Round a robot's base runs a scanning slot, and this part closes the gap between the slot and the cabinet walls above, along one half of the robot. Heights are from the floor, x and y from the robot's centre. It lies against the edge of a plate 994 × 634 mm with corners of R48, whose faces are at z = 384 and 392. M4 threads enter that edge at z = 388: at the front at y = −250, −170 and −120, along the side at x = ±70, ±120 and ±420, and at the rear at y = −60 and −250. Cabinet walls go over it on the same screws, their lower edges at z = 365 or 380. The scanners' heads end at z = 342 and must see out below. It meets knocks from carts. 160 a year.

This band is clamped between plate and walls, so it needs no fixings of its own. I cut it from 1.5 mm DC01 steel, which forms easily and stands up to carts, and roll its two corners to 48.5 mm outside so that they follow the plate.

It reaches from z = 346 to 396. The lower edge stays 4 mm above the scanners' heads and hangs at least 19 mm below the walls, so no gap shows under them. The upper edge passes the plate by 4 mm, which leaves metal all round the screw holes.

Eleven plain 4.5 mm holes match the threads. The strip runs from the middle of the front to the middle of the rear and stops 1 mm short of the centre line at each end. Two bands therefore meet with a 2 mm seam, and each can be replaced alone once the walls over it are off.

CAD program (OpenSCAD, mm):

```openscad
// Rim. Dark band above the scanning slot.

$fn = 192;

SKIN = 1.5;  // all walls, skirts and bins
PLATE = 8;  // all steel plate
ROOF_Z = 384;  // underside of the base's top plate
ROOF_TOP = ROOF_Z + PLATE;
RIM_Z = 346;
SEAM = 1;  // half the gap between two covers
WALL_X = 500;
WALL_Y = 320;
WALL_R = 50;
TOWER_X = 95;
CLEAR = 4.5;  // for M4

SCREW_Z = ROOF_Z + PLATE / 2;
FRONT_SCREWS = [-250, -170, -120];  // y
REAR_SCREWS = [-250, -60];  // y
TOWER_SCREWS = [-(TOWER_X - 25), TOWER_X - 25];  // x
SIDE_SCREWS = concat([-420, -120, 120, 420], TOWER_SCREWS);  // x

eps = 1;

// Round opening from the outer face, down along -z.
module pierce(d, depth) {
    translate([0, 0, -depth - eps])
        cylinder(d = d, h = depth + 2 * eps);
}

module on_front(y, z, x) {
    translate([-x, y, z]) rotate([0, -90, 0]) children();
}

module on_rear(y, z, x) {
    translate([x, y, z]) rotate([0, 90, 0]) children();
}

module on_side(x, z, y) {
    translate([x, -y, z]) rotate([90, 0, 0]) children();
}

// The cabinet's rounded outline, moved inward.
module outline(inset) {
    offset(r = WALL_R - inset)
        square([2 * (WALL_X - WALL_R), 2 * (WALL_Y - WALL_R)], center = true);
}

// The way of a cover from the middle of the front, along the right side, to the middle of the rear.
module half_round() {
    intersection() {
        difference() {
            outline(SKIN);
            outline(2 * SKIN);
        }
        translate([-WALL_X - eps, -WALL_Y - eps])
            square([2 * (WALL_X + eps), WALL_Y + eps - SEAM]);
    }
}

module rim() {
    difference() {
        translate([0, 0, RIM_Z])
            linear_extrude(ROOF_TOP + 4 - RIM_Z)
                half_round();

        for (y = FRONT_SCREWS)
            on_front(y, SCREW_Z, WALL_X - SKIN) pierce(CLEAR, SKIN);
        for (y = REAR_SCREWS)
            on_rear(y, SCREW_Z, WALL_X - SKIN) pierce(CLEAR, SKIN);
        for (x = SIDE_SCREWS)
            on_side(x, SCREW_Z, WALL_Y - SKIN) pierce(CLEAR, SKIN);
    }
}

rim();
```
